The nose of a camera crane holds a worm drive between two upright cheeks. Fingers and dust can reach it from above and from the front. Please close both sides with one removable part.

Datum is the nose's pivot. The cheeks are 10 thick and 96 apart over their outer faces. Their top edges lie 210 above the pivot and run forward to 100 ahead of it, where the front edges go down; the corner between them has a radius of 4. The arm's tube ends 120 behind the pivot, with its top 206 above it. A bearing plate fills the front between the cheeks from 105 to 171 high, with its face 100 ahead. It has four M5 threads, 29 to each side and 25 above and below a centre 138 high. A 6 mm motor cable must pass through the top, 106 behind the pivot. We build 15 a year.

Two flat sides that meet at a right angle make one folded sheet. I use 2 mm 5052-H32, because it takes a 3 mm inside bend without cracking. That bend also clears the cheeks' corner radius of 4.

The top is 230 long, from 10 behind the tube's end to the front edge. The front goes down 110, which takes it 5 below the bearing plate. At 96 wide the cover ends flush with the cheeks, so no edge sticks out. At the rear the tube's top lies 4 below the sheet, and a top that ended with the tube would leave a slit of that height for dust. So the last 10 lie over the tube, and a strip of 5 mm foam rubber, 10 wide and 76 long, is stuck under them between the cheeks and presses on the tube.

Four M4 screws go down into the cheeks' top edges, which are wide enough to tap. In front, the four 5.5 holes use the bearing plate's own threads, so the cheeks' front edges need none. A 12 hole on the centre line holds a rubber grommet with a bore of 6, and the 6 mm cable is drawn through that. A bare edge could chafe the cable, and the gap of 3 round it would let dust in.

The blank is laser-cut with all its holes and folded once, so it needs no tooling of its own.

The model, in CadQuery, shows the sheet without its foam rubber and grommet:

```python
"""Nose cover, about the nose's pivot: x runs ahead, y up and z across. So RIGHT points ahead here, FORE up and UP to the side."""

import cadquery as cq

SIDES = (-1, 1)
CLEAR = {3: 3.4, 4: 4.5, 5: 5.5, 6: 6.6, 8: 9, 10: 11, 12: 13.5, 16: 17.5}  # clearance holes, ISO 273
SHEET, BEND_R = 2, 3  # the sheet's thickness and its inside bend radius


def grid(x, y):
    return [(i * x, j * y) for i in SIDES for j in SIDES]


SECTIONS = [(130, -160, 120, 6, -1630, 1500), (100, -135, 70, 4, -1560, 1620), (69, -112, 55, 4, -1490, 1690), (38, -89, 41, 4, -1450, 1980)]
HALF, *_, FRONT = zip(*SECTIONS)
NOSE_Y = 2100
MODULE = 3
WHEEL_TEETH = 80
WORM_D = 36
WORM_Z = MODULE * WHEEL_TEETH / 2 + WORM_D / 2
CHEEK_T = 10
CHEEK_FRONT = 100
CHEEK_TOP = 210
GEARMOTOR_SCREWS = grid(29, 25)
NOSE_LAP = 10  # the top reaches this far over the tube, with foam rubber between them
NOSE_FOLD = [(FRONT[3] - NOSE_Y - NOSE_LAP, CHEEK_TOP), (CHEEK_FRONT, CHEEK_TOP), (CHEEK_FRONT, 100)]
NOSE_FOLD_SCREWS = [NOSE_LAP + 20, NOSE_LAP + 180]
NOSE_LEAD_Y = -106

(rear, top), (front, _), (_, bottom) = NOSE_FOLD
outer_r = BEND_R + SHEET

cover = (
    cq.Workplane("XY")
    .moveTo(rear, top)
    .lineTo(front - BEND_R, top)
    .tangentArcPoint((BEND_R, -BEND_R))
    .lineTo(front, bottom)
    .lineTo(front + SHEET, bottom)
    .lineTo(front + SHEET, top - BEND_R)
    .tangentArcPoint((-outer_r, outer_r))
    .lineTo(rear, top + SHEET)
    .close()
    .extrude(HALF[3] + CHEEK_T, both=True)
)

top_holes = (
    cq.Workplane("XZ", origin=(0, CHEEK_TOP, 0))
    .pushPoints([(rear + d, s * (HALF[3] + CHEEK_T / 2)) for d in NOSE_FOLD_SCREWS for s in SIDES])
    .circle(CLEAR[4] / 2)
    .extrude(-SHEET)
)
gearmotor_holes = (
    cq.Workplane("YZ", origin=(CHEEK_FRONT, 0, 0))
    .pushPoints([(WORM_Z + z, x) for x, z in GEARMOTOR_SCREWS])
    .circle(CLEAR[5] / 2)
    .extrude(SHEET)
)
# for the motor's cable, in a rubber grommet
lead_hole = cq.Workplane("XZ", origin=(NOSE_LEAD_Y, CHEEK_TOP, 0)).circle(12 / 2).extrude(-SHEET)

result = cover.cut(top_holes).cut(gearmotor_holes).cut(lead_hole)
```
